We need one static seal that serves all three seams of a small waterproof servo case, so 600,000 a year. The target is IP67: dust, mud and a metre of water.

Datum is the centre of the case, 40.2 x 20 mm outside. The seal lies in a groove 1.05 mm wide and 0.7 mm deep, which opens inward round the four corner screws. The groove's centre line runs 0.925 mm inside the outline, with corners of R1.1. A flat face closes the groove; two of the seams are plastic on aluminium, one is plastic on plastic. In the bottom seam a notch for the lead, 7.6 mm wide, breaks the aluminium face in the middle of one short side. A rubber grommet, 0.3 mm too tall for the notch, fills it, and the seal presses on the grommet's foot there. The moulded faces may be slightly warped. Pairs of small round nibs in the groove, 0.7 mm apart, should hold the seal while the case is handled either way up. Only four 2 mm screws in plastic threads clamp the stack, so the closing force must stay low.

A ring moulded to the groove's path lies in place without being stretched round the tight corners, which a bought round ring would have to be. Nitrile suits water and the grease inside.

The section is an ellipse, 0.8 mm wide and 0.96 mm tall. In the 0.7 mm groove it is squeezed by 0.26 mm, or 27%, which leaves something in hand for warped faces. Over the grommet the backing gives way too: the ring's 0.26 mm and the grommet's own 0.3 mm of squeeze are shared between the two. The notch's edges, where ring, grommet and aluminium meet, are the likeliest place for a leak, so the immersion test must look there first. A round 0.8 mm cord would have only 0.1 mm of squeeze. A round 0.96 mm cord has an area of 0.72 mm² and would all but fill the groove's 0.74. The ellipse has 0.60 mm², so the rubber has room to spread and the screws are not fighting a full groove.

At 0.8 mm the ring is 0.1 mm wider than the gap between the nibs, so they pinch it. The mould parts at mid height, which puts the flash at the sides, away from the two sealing bands.

The model, in CadQuery:

```python
"""Case seal."""

import cadquery as cq

CASE_L = 40.2
CASE_W = 20
RING_W = 0.8  # the case seals, 50 Shore A
RING_H = 0.96
GROOVE_W = 1.05
GROOVE_LAND = 0.4
RING_INSET = GROOVE_LAND + GROOVE_W / 2
RING_R = 1.1

x = CASE_L / 2 - RING_INSET
y = CASE_W / 2 - RING_INSET

path = (
    cq.Workplane("XY")
    .moveTo(-x + RING_R, y)
    .lineTo(x - RING_R, y)
    .tangentArcPoint((x, y - RING_R), relative=False)
    .lineTo(x, -y + RING_R)
    .tangentArcPoint((x - RING_R, -y), relative=False)
    .lineTo(-x + RING_R, -y)
    .tangentArcPoint((-x, -y + RING_R), relative=False)
    .lineTo(-x, y - RING_R)
    .tangentArcPoint((-x + RING_R, y), relative=False)
    .close()
)

result = (
    cq.Workplane("YZ", origin=(-x + RING_R, y, 0))
    .ellipse(RING_W / 2, RING_H / 2)
    .sweep(path)
)
```
